The front hand presses a bench plane down by this handle, with 100 N, and steers with it.

It stands on a cast iron ring, 33 mm outside and 25 mm inside; heights are from the ring's top. Inside the ring is a hollow, which the handle must cover to keep shavings out. On the axis a 12 mm spigot rises 7 mm, and from it an M6 rod reaches up to 52 mm. A brass nut, 11 mm in diameter and 16 mm long, runs down the rod. Its lower face must come to rest 44 mm up, sunk in the handle, and it can pull with about 1,000 N.

It should fill the palm, leave room for fingers beneath and feel warm in a cold shop. Plan for 20,000 a year.

Wood is warm to the hand, and the shape is round, so I turn the handle from acacia with the grain along the axis. The nut then presses on end grain, where wood is strongest: 1,000 N on the 56 mm² between nut and rod hole is 18 MPa.

The ball is 39 mm across to fill the palm. Below it the handle narrows to a waist of about 19 mm for the fingers, which still leaves 6 mm of wood round the 7 mm rod hole. The foot flares out again to 29.6 mm where it meets the ring, so it covers the 25 mm hollow.

A socket 14 mm wide and 8 mm deep clears the spigot. That is a loose fit, and the nut's pull holds the handle in place. The nut's bore is 11.5 mm, with its floor at 44 mm. The crown is 59 mm high, so the nut ends about 1 mm proud. The waist and flare have large radii that a round-nosed tool can follow. Lacquer seals the wood.

The model, in FreeCAD:

```python
"""Knob."""

import math

import FreeCAD as App
import Part
from FreeCAD import Vector

BOSS_Z = 10
SPIGOT_Z = 17
KNOB_H, KNOB_R, KNOB_WAIST, KNOB_WAIST_Z = 59, 19.5, 9.4, 18
BEAD_R, BEAD_H = 15.5, 3.5
SOCKET_D, SOCKET_DEPTH = 14, 8
BARREL_BORE = 11.5
KNOB_ROD_L = 53
BARREL_L = 16
ROD_IN = 8
ROD_HOLE = 7
KNOB_SEAT = KNOB_ROD_L - 2 * ROD_IN


def corner_round(before, corner, after, radius):
    """Start, middle and end of the arc that rounds a corner."""
    back = (before - corner).normalize()
    ahead = (after - corner).normalize()
    half = back.getAngle(ahead) / 2
    reach = radius / math.tan(half)
    inward = (back + ahead).normalize()
    return (
        corner + back * reach,
        corner + inward * (radius / math.sin(half) - radius),
        corner + ahead * reach,
    )


def knob_profile():
    """From the base to the crown: bead, flared foot, waist and ball."""
    centre = KNOB_H + 0.8 - KNOB_R
    crown = centre + (KNOB_R**2 - BARREL_BORE**2 / 4) ** 0.5
    diagonal = KNOB_R * math.sqrt(0.5)
    base = Vector(0, 0, 0)
    bead_bottom = Vector(BEAD_R - 0.7, 0, 0)
    bead_middle = Vector(BEAD_R, 0, BEAD_H / 2)
    bead_top = Vector(BEAD_R - 0.7, 0, BEAD_H)
    foot = Vector(BEAD_R - 0.7, 0, BEAD_H + 1.3)
    waist = Vector(KNOB_WAIST - 2.6, 0, KNOB_WAIST_Z)
    shoulder = Vector(KNOB_R, 0, centre - 5)
    ball_start = Vector(KNOB_R, 0, centre)
    ball_middle = Vector(diagonal, 0, centre + diagonal)
    ball_end = Vector(BARREL_BORE / 2, 0, crown)
    top = Vector(0, 0, crown)

    foot_arc = corner_round(bead_top, foot, waist, 1)
    waist_arc = corner_round(foot, waist, shoulder, 14)
    shoulder_arc = corner_round(waist, shoulder, ball_start, 14)
    curves = [
        Part.LineSegment(base, bead_bottom),
        Part.Arc(bead_bottom, bead_middle, bead_top),
        Part.LineSegment(bead_top, foot_arc[0]),
        Part.Arc(*foot_arc),
        Part.LineSegment(foot_arc[2], waist_arc[0]),
        Part.Arc(*waist_arc),
        Part.LineSegment(waist_arc[2], shoulder_arc[0]),
        Part.Arc(*shoulder_arc),
        Part.LineSegment(shoulder_arc[2], ball_start),
        Part.Arc(ball_start, ball_middle, ball_end),
        Part.LineSegment(ball_end, top),
        Part.LineSegment(top, base),
    ]
    return Part.Face(Part.Wire([curve.toShape() for curve in curves]))


knob = knob_profile().revolve(Vector(0, 0, 0), Vector(0, 0, 1), 360)
knob = knob.cut(Part.makeCylinder(ROD_HOLE / 2, KNOB_H))
knob = knob.cut(Part.makeCylinder(SOCKET_D / 2, SOCKET_DEPTH))
knob = knob.cut(
    Part.makeCylinder(
        BARREL_BORE / 2, BARREL_L + 2, Vector(0, 0, SPIGOT_Z - BOSS_Z + KNOB_SEAT)
    )
)

result = knob
Part.show(result)
```
